Two ball bearings carry a track wheel on a fixed axle, and one end screw clamps both inner rings. A part is needed between the rings, so that the clamping force passes through it and not through the balls.

- Axle: 30 mm across.
- The rings' facing sides are 86 mm apart. Each offers a flat land up to 38 mm across; the corner at its bore is rounded by 1 to 1.5 mm, so the flat starts at 33 mm at worst.
- Round it turns the hub, with a 49 mm bore between two shoulders, 86 mm apart, against which the outer rings sit.
- Clamping force: up to 17 kN from an M8 screw.
- The space is closed by sealed bearings, but may sweat.
- 400 a year.

The job is pure compression over a fixed length, so a plain tube does it. I use drawn S235 tube, 38 × 3.5 mm, turned to 37 mm outside, cut, faced to 86 mm and zinc plated against condensation. Only the two faces need accuracy. They must be square, or the rings would tilt when clamped. And the tube must never be shorter than the distance between the hub's shoulders, or the screw would draw the inner rings together and load the balls. So the tube is faced to 86 mm +0.1/0, and the hub's shoulders need 86 mm 0/−0.1. The tube can then be up to 0.2 mm longer than that distance. So the second bearing must be pressed in by both rings at once, and only until its inner ring meets the tube, even if its outer ring stops short of the shoulder by that much. Driven home on the shoulder, it would load the balls the other way.

The bore is 31 mm, 0.5 mm clear of the axle on each side, so the tube slides on easily. The outside is 37 mm. That keeps it on the inner rings' 38 mm lands, away from the seals, and 6 mm clear of the turning hub.

Outside chamfers of 0.3 mm remove the burrs and leave each end face 36.4 mm across. The ring's flat starts at 33 mm at worst, so the two touch on π/4 × (36.4² − 33²) = 185 mm², and 17 kN presses them with 92 MPa, under half of the steel's yield of 235. If the tube sits 0.5 mm off centre, the contact narrows from 1.7 to 1.2 mm on one side, and on the other the face still ends on the land.

A 35 mm tube would need no turning outside, but its end faces would be only 34.4 mm across. They would touch the flats on π/4 × (34.4² − 33²) = 74 mm², at 229 MPa, which is almost the yield. Off centre by 0.5 mm, the contact would narrow to 0.2 mm on one side, where the edge may give and slacken the screw.

The model, in CadQuery:

```python
"""Idler spacer. z runs along the axle; the tube fills z = 57 to 143, between the rings' facing sides."""

import cadquery as cq

BEARINGS = {"6202": (15, 35, 11), "6204": (20, 47, 14), "6006": (30, 55, 13), "6208": (40, 80, 18), "61916": (80, 110, 16)}  # ISO 15
HUB_IN = 44
HUB_OUT = 156


def spacer(size, edge=0.3):
    """The tube between the inner rings."""
    bore, _, wide = BEARINGS[size]
    start, end = HUB_IN + wide, HUB_OUT - wide
    return (
        cq.Workplane("XY", origin=(0, 0, start))
        .circle((bore + 7) / 2)
        .extrude(end - start)
        .faces("<Z or >Z")
        .edges()
        .chamfer(edge)
        .faces(">Z")
        .workplane()
        .hole(bore + 1)
    )


result = spacer("6006")
```
